This part closes the rear of a servo motor's frame and carries the rear bearing. Datum: the frame's end face, plus toward the rear.

- Frame: 176 mm square, with flats 114 mm wide between corners hollowed for the M12 mounting screws, which stand on a 200 mm circle; bore 163 mm with an O-ring in its mouth; M8 threads at (47, −77), (77, 47), (−47, 77), (−77, −47), (77, −47), (−77, 47).
- Bearing 30 × 62 × 16, from −12 to +4, with O-rings in its outer ring. It must slide as the motor warms. Behind it: a wave washer 2.8 high and a shim 50 × 62 × 0.5. Load: 1,030 N across.
- A 46 mm hub turns on the shaft from +7 rearward.
- Brake cover: bore 154 mm with an O-ring in its mouth, seated at +10.
- Winding reaches −4 at radii 56 to 71, and −6 at radii 77 to 80.
- The rotor turns in front of the hub, and reaches −13 at radii 38 to 51.
- A brake plate begins at +8.1 and lies from radius 42 to 71. Its three M5 heads, at 90°, 210° and 330° on radius 65.5, reach +3.1.
- 6,000 a year.

Winding in front and brake behind leave little depth outside the bearing, so the bracket is a thin web with a deep hub. Gravity die-cast A356 gives that shape, with stock only on the turned faces.

- The web is 4 mm thick, from −2 to +2, and clears the screw heads by 1.1 mm. Six ribs rise to +6.5, at 0°, 60° and so on, between those heads and below the brake plate.
- The hub has a 5 mm wall. Its seat is 62.02 mm, so the outer ring can slide, and runs to +7.3: bearing, washer and shim in one bore. A 52 mm hole behind it clears the turning hub.
- Both spigots are 5 mm high and 0.07 mm under their bores. The front one stops 1 mm short of the wires.
- Six 9 mm holes take the M8 screws. Raised lands keep the turned front face small.

The part in CadQuery (millimetres):

```python
"""Rear bracket."""

import math
import cadquery as cq

SIDE = 176
FLAT_W = 114  # each flat of the body, between the hollow corners
HOLLOW_R = 13  # room for the M12 mounting screws
EDGE_R = 2.5
SCREW_X, SCREW_Y = 47, 77  # housing screws, M8
SCREW_HOLE = 9
LAND_D, PAD_R = 183, 8.5  # the faces that bear on the frame
STOCK = 1.2
DRAFT = 1.5
CORE_DRAFT = 2.5
CAST_R = 1.5
LEAD = 0.5
SPIGOT_H, SPIGOT_WALL, SPIGOT_PLAY = 5, 4, 0.07
CORNER_D = 230
MOUNT_PCD = 200
RIB_T = 4
FRAME_REAR_BORE = 163
BRACKET_T, BRACKET_LAND = 10, 0.7
REAR_BEARING = (30, 62, 16)  # creep-proof 6206
REAR_SEAT_Z, REAR_HUB_D, REAR_HOLE_D, BRACKET_WEB, BRACKET_RIB_Z = -12, 72, 52, 4, 6.5
WAVE = (61.6, 52.3, 0.7, 2.8)  # outside, inside, sheet, working height
WAVE_SHIM = (50, 61.8, 0.5)  # DIN 988, 50 x 62; keeps the washer's crests off the casting
COVER_BORE = 154


def polar(radius, angle):
    return radius * math.cos(math.radians(angle)), radius * math.sin(math.radians(angle))


def circle_of(pcd, count, first=0):
    return [polar(pcd / 2, first + 360 * k / count) for k in range(count)]


def lean(height, angle=DRAFT):
    return height * math.tan(math.radians(angle))


LONG_SCREWS = [(SCREW_X, -SCREW_Y), (SCREW_Y, SCREW_X), (-SCREW_X, SCREW_Y), (-SCREW_Y, -SCREW_X)]
SHORT_SCREWS = [(SCREW_Y, -SCREW_X), (-SCREW_Y, SCREW_X)]
MOUNT_HOLES = circle_of(MOUNT_PCD, 4, 45)


def turned(points, radius=0):
    """A half section (r, z), revolved about Z; corners off the axis are rounded by radius."""
    half = cq.Sketch().polygon([*points, points[0]])
    if radius:
        off_axis = cq.selectors.BoxSelector((0.01, -SIDE, -1), (SIDE, SIDE, 1))
        half = half.vertices(off_axis).fillet(radius)
    return cq.Workplane("XZ").placeSketch(half).revolve(360, (0, 0, 0), (0, 1, 0))


def body_outline():
    """The section of the body: a square with four hollow corners."""
    reach = FLAT_W / 2 + 1
    return (
        cq.Sketch()
        .rect(SIDE, FLAT_W)
        .rect(FLAT_W, SIDE)
        .clean()
        .vertices(cq.selectors.BoxSelector((-reach, -reach, -1), (reach, reach, 1)))
        .fillet(HOLLOW_R)
        .reset()
        .vertices(">X or <X or >Y or <Y")
        .fillet(EDGE_R)
        .reset()
    )


def land_outline(screws):
    """The raised face that bears on the frame: a ring with a pad at each screw."""
    return (
        cq.Sketch()
        .circle(LAND_D / 2)
        .push(screws)
        .circle(PAD_R)
        .reset()
        .clean()
        .rect(SIDE - 0.4, SIDE - 0.4, mode="i")
        .push(MOUNT_HOLES)
        .circle(HOLLOW_R + 2, mode="s")
        .reset()
        .clean()
    )


def drafted(sketch, z, depth, angle):
    """A sketch drawn back from its plane by depth, narrowing by the draft angle."""
    return (
        cq.Workplane("XY")
        .placeSketch(sketch)
        .extrude(depth, taper=angle)
        .mirror("XY")
        .translate((0, 0, z))
    )


def spigot_path(diameter, root, way, out):
    """A spigot as it is turned: its lead-in, its side, and the face at its root."""
    r, tip = (diameter - SPIGOT_PLAY) / 2, root + way * SPIGOT_H
    return [(r - LEAD, tip), (r, tip - way * LEAD), (r, root), (out, root)]


def removed(path, z):
    """What a turning tool takes: all between its path and the height z."""
    return turned([(path[0][0], z), *path, (path[-1][0], z)])


REAR_SHOULDER_Z = REAR_SEAT_Z + REAR_BEARING[2] + WAVE[3] + WAVE_SHIM[2]
REAR_SEAT_R = REAR_BEARING[1] / 2 + 0.01  # G6: the outer ring floats
BRACKET_FRONT_PATH = spigot_path(FRAME_REAR_BORE, 0, -1, CORNER_D / 2 - 10)
BRACKET_REAR_PATH = spigot_path(COVER_BORE, BRACKET_T, 1, CORNER_D / 2 - 8)
REAR_SEAT_PATH = [(REAR_SEAT_R + LEAD, REAR_SEAT_Z), (REAR_SEAT_R, REAR_SEAT_Z + LEAD), (REAR_SEAT_R, REAR_SHOULDER_Z), (REAR_HOLE_D / 2 - 1, REAR_SHOULDER_Z)]


def rear_bracket_casting():
    front_r, rear_r, hub_r, web = FRAME_REAR_BORE / 2, COVER_BORE / 2, REAR_HUB_D / 2, BRACKET_WEB / 2
    top, rim = BRACKET_T + STOCK, BRACKET_T + SPIGOT_H
    body = (
        cq.Workplane("XY")
        .workplane(offset=BRACKET_LAND)
        .placeSketch(body_outline())
        .extrude(top - BRACKET_LAND, taper=DRAFT)
    )
    land = drafted(land_outline(LONG_SCREWS + SHORT_SCREWS), BRACKET_LAND, BRACKET_LAND + STOCK, 2 * DRAFT)
    front = turned([(0, REAR_SEAT_Z), (hub_r + 3, REAR_SEAT_Z), (hub_r + 3, -SPIGOT_H), (front_r + STOCK, -SPIGOT_H), (front_r + STOCK + 0.2, 0), (0, 0)])
    rear = turned([(0, BRACKET_T), (rear_r + STOCK + 0.2, BRACKET_T), (rear_r + STOCK, rim), (0, rim)])
    front_room = [(hub_r, REAR_SEAT_Z - 2), (front_r - SPIGOT_WALL + 0.6, REAR_SEAT_Z - 2), (front_r - SPIGOT_WALL - 0.3, -web), (hub_r + 0.6, -web)]
    rear_room = [(0, BRACKET_T), (hub_r, BRACKET_T), (hub_r + 0.6, web), (rear_r - SPIGOT_WALL - 0.6, web), (rear_r - SPIGOT_WALL + 0.2, rim + 2), (0, rim + 2)]
    inner, outer = hub_r - 2, rear_r - 2
    ribs = (
        cq.Workplane("XY")
        .workplane(offset=web - 1)
        .polarArray((inner + outer) / 2, 0, 360, 6)
        .rect(outer - inner, RIB_T)
        .extrude(BRACKET_RIB_Z - web + 1, taper=2 * CORE_DRAFT)
    )
    seat = REAR_SHOULDER_Z - STOCK
    bore = [(0, REAR_SEAT_Z), (REAR_SEAT_R - STOCK, REAR_SEAT_Z), (REAR_SEAT_R - STOCK - lean(seat - REAR_SEAT_Z), seat), (REAR_HOLE_D / 2 + 0.1, seat), (REAR_HOLE_D / 2 - 0.2, BRACKET_T), (0, BRACKET_T)]
    return (
        body.union(land)
        .union(front)
        .union(rear)
        .cut(turned(front_room, CAST_R))
        .cut(turned(rear_room, CAST_R))
        .union(ribs)
        .cut(turned(bore))
    )


screw_holes = (
    cq.Workplane("XY")
    .pushPoints(LONG_SCREWS + SHORT_SCREWS)
    .circle(SCREW_HOLE / 2)
    .extrude(2 * BRACKET_T, both=True)
)

bracket = rear_bracket_casting()
for path in (BRACKET_FRONT_PATH, REAR_SEAT_PATH):
    bracket = bracket.cut(removed(path, REAR_SEAT_Z - 2))
bracket = bracket.cut(removed(BRACKET_REAR_PATH, 2 * BRACKET_T))

result = bracket.cut(screw_holes)
```
